Three of these sit in the Type 2 socket of a home car charger and join the plug's line, neutral and earth pins to their wires.

- Pin: 6 mm, round, from the front. The whole plug, with two smaller pins as well, must go in with under 80 N.
- 32 A continuous at 230 V, in air of up to 64 °C. Some rain reaches the front end.
- Wire: 6 mm² fine-stranded copper, from behind.
- Housing, measured forward from the retainer's face: a 10.9 mm bore for 4.1 mm, where an O-ring of 1.5 mm cord seals the contact; then 10 mm, narrowing to 9.3 mm, up to a lip at 36.6 mm with a 6.6 mm hole.
- The retainer takes the plug's push. Its 6.3 mm hole runs 14.5 mm back and must cover the wire's joint.
- Two charges a day for ten years: 7,300 matings.
- 60,000 a year.

The contact must grip a pin thousands of times and carry 32 A without a separate spring. Phosphor bronze is springy and conducts, so the sleeve itself is the spring. It is turned from bar, broached, slit and silver plated.

- **Grip:** four fingers, 20 mm long, are bored 5.7 mm, so a 6 mm pin opens each by about 0.16 mm. Only the front 4 mm grips; behind it the bore widens to 6.3 mm. Two broached flats on each finger keep its sawn edges off the pin.
- **Current:** behind the grip, π/4 × (8.5² − 6.3²) − 4 × 0.8 × 1.1 = 22 mm², so 32 / 22 = 1.5 A/mm².
- **Seat:** the 8.5 mm sleeve squeezes the O-ring's cord to 1.2 mm in its bore. A 10.5 mm shoulder passes the push to the retainer, and 0.3 mm of play remains at the lip.
- **Wire:** crimped in a 3.6 mm bore. The barrel is 11 mm long, so the retainer covers it.

Heating and mating life are to be tested.

The part in build123d (millimetres):

```python
"""Power contact. z points forward, from the front of the shoulder; the retainer's face is at z = -2."""

from math import cos, pi, radians, tan
from build123d import *

SHOULDER_T = 2
MOUTH = 0.3
POWER = dict(pin=6, sleeve=8.5, bore=5.7, relief=6.3, land=4, depth=23, slit=0.8, finger=20, shoulder=10.5, barrel=5.8, tail=11, wire=3.6, length=34.3, mm2=6, amps=32)
TOP = (Align.CENTER, Align.CENTER, Align.MAX)
CUT = Mode.SUBTRACT


def contact_profile(c):
    """Half section of a contact, (radius, z) from the bottom of the sleeve's bore round to that of the barrel's; z = 0 at the shoulder."""
    mouth, end, point = c["length"], -SHOULDER_T - c["tail"], tan(radians(31))
    bore, wire, floor = c["bore"] / 2, c["wire"] / 2, c["length"] - c["depth"]
    relief = [(bore, floor + 0.5), (c["relief"] / 2, floor + 1.5), (c["relief"] / 2, mouth - c["land"] - 1), (bore, mouth - c["land"])] if c["relief"] else []
    inside = [(0, floor - bore * point), (bore, floor), *relief, (bore, mouth - MOUTH), (bore + MOUTH, mouth)]
    outside = [((c["sleeve"] - MOUTH) / 2, mouth), (c["sleeve"] / 2, mouth - MOUTH / 2), (c["sleeve"] / 2, 0), (c["shoulder"] / 2, 0), (c["shoulder"] / 2, -SHOULDER_T), (c["barrel"] / 2, -SHOULDER_T), (c["barrel"] / 2, end)]
    return inside + outside + [(wire, end), (wire, end + c["tail"] - 1), (0, end + c["tail"] - 1 + wire * point)]


def octagon(flats):
    return [tuple(Vector(flats / 2 / cos(pi / 8), 0).rotate(Axis.Z, 45 * k))[:2] for k in range(8)]


c = POWER

with BuildPart() as sleeve:
    with BuildSketch(Plane.XZ):
        Polygon(*contact_profile(c), align=None)
    revolve(axis=Axis.Z)
    if c["land"]:  # each finger meets the pin with two flats, clear of its sawn edges
        with BuildSketch(Plane.XY.offset(c["length"])):
            Polygon(*octagon(c["bore"]), align=None)
        extrude(amount=-c["land"] - 1, mode=CUT)
    with Locations((0, 0, c["length"])):  # four fingers, closer than the pin's size, grip it; fitted dry
        Box(c["shoulder"], c["slit"], c["finger"], align=TOP, mode=CUT)
        Box(c["slit"], c["shoulder"], c["finger"], align=TOP, mode=CUT)

result = sleeve.part
```
